In a small roller pump, a geared motor drives the rotor through a flexible coupling. This part carries the motor on the pump's base plate, in line with the rotor.

- Base plate: top face 42 mm below the rotor's axis. Two 4 mm dowels stand 8 mm out of it, 13 mm to each side of the axis, and M4 screws come up from below at 26 mm to each side. All four lie in one row, 4 mm in front of the motor's mounting face.
- Motor: NEMA 23 face, 57 mm square, pilot 38.1 mm, M5 threads on a 47.14 mm square. It weighs 1.4 kg and reaches 104 mm back.
- Torque 4.5 N m, peak 7 N m.
- The coupling ends 10 mm in front of the motor's face.
- Occasional splashes of reagent. Yearly need: 450.

Alignment matters more than strength, so the plate is milled from 6061-T6 aluminium, motor face first, and anodised against splashes.

It is 8 mm thick, which leaves 2 mm to the coupling and 2 mm of metal on each side of the M4 threads in its foot. The outline, 66 mm wide and 73 mm high, just covers the motor's face. A 38.2 mm bore centres the pilot, with a small lead-in on the motor's side; four 5.5 mm holes pass the M5 screws.

The dowel holes are 4.05 mm, so the plate slides onto the dowels by hand, and they set its position while the screws only clamp. Peak torque puts 7 N m / 52 mm = 135 N on a foot screw. The overhanging motor adds 14 N x 52 mm / 4 mm, shared by two screws: 90 N each. M4 carries both easily.

The part in FreeCAD (millimetres):

```python
"""Motor plate. x runs along the rotor's axis toward the motor, from the rotor's middle, so the motor's mounting face is at x = 102; y and z are measured from the axis."""

import FreeCAD as App
import Part
from FreeCAD import Vector

CLEAR = {3: 3.4, 4: 4.5, 5: 5.5, 6: 6.6}  # clearance holes to ISO 273
NEMA23_HOLES = 47.14
NEMA23_PILOT = 38.1
PUMP_FOOT = -42
MOTOR_FIXING = (26, 13)
DOWEL_SLIP = 4.05
MOTOR_X = 102
MOTOR_PLATE_T = 8
MOTOR_PLATE_HALF = 33
X = Vector(1, 0, 0)
Z = Vector(0, 0, 1)


def seat(mouth, floor, d, lead=0.4):
    """A bore with a lead-in chamfer at its mouth."""
    bore = Part.makeCylinder(d / 2, mouth - lead - floor, Vector(floor, 0, 0), X)
    chamfer = Part.makeCone(d / 2, d / 2 + lead, lead, Vector(mouth - lead, 0, 0), X)
    return bore.fuse(chamfer)


def drilled(mouth, floor, d, at):
    """A blind hole that ends in the drill's point."""
    bore = Part.makeCylinder(d / 2, floor - mouth, Vector(*at, mouth), Z)
    point = Part.makeCone(d / 2, 0, 0.3 * d, Vector(*at, floor), Z)
    return bore.fuse(point)


def pair(u):
    return (-u, u)


MOTOR_PLATE_MID = MOTOR_X - MOTOR_PLATE_T / 2
back = MOTOR_X - MOTOR_PLATE_T
top = 31

plate = Part.makeBox(MOTOR_PLATE_T, 2 * MOTOR_PLATE_HALF, top - PUMP_FOOT, Vector(back, -MOTOR_PLATE_HALF, PUMP_FOOT))
top_corners = [e for e in plate.Edges
               if abs(e.CenterOfMass.z - top) < 1e-3 and abs(e.Length - MOTOR_PLATE_T) < 1e-3]
plate = plate.makeFillet(6, top_corners)

plate = plate.cut(seat(MOTOR_X, back, NEMA23_PILOT + 0.1))

for z in pair(NEMA23_HOLES / 2):
    for y in pair(NEMA23_HOLES / 2):
        plate = plate.cut(Part.makeCylinder(CLEAR[5] / 2, MOTOR_PLATE_T, Vector(back, y, z), X))

for y in pair(MOTOR_FIXING[0]):  # M4
    plate = plate.cut(Part.makeCylinder(4 / 2, 11, Vector(MOTOR_PLATE_MID, y, PUMP_FOOT), Z))

for y in pair(MOTOR_FIXING[1]):  # dowels
    plate = plate.cut(drilled(PUMP_FOOT, PUMP_FOOT + 9, DOWEL_SLIP, (MOTOR_PLATE_MID, y)))

result = plate.removeSplitter()
Part.show(result)
```
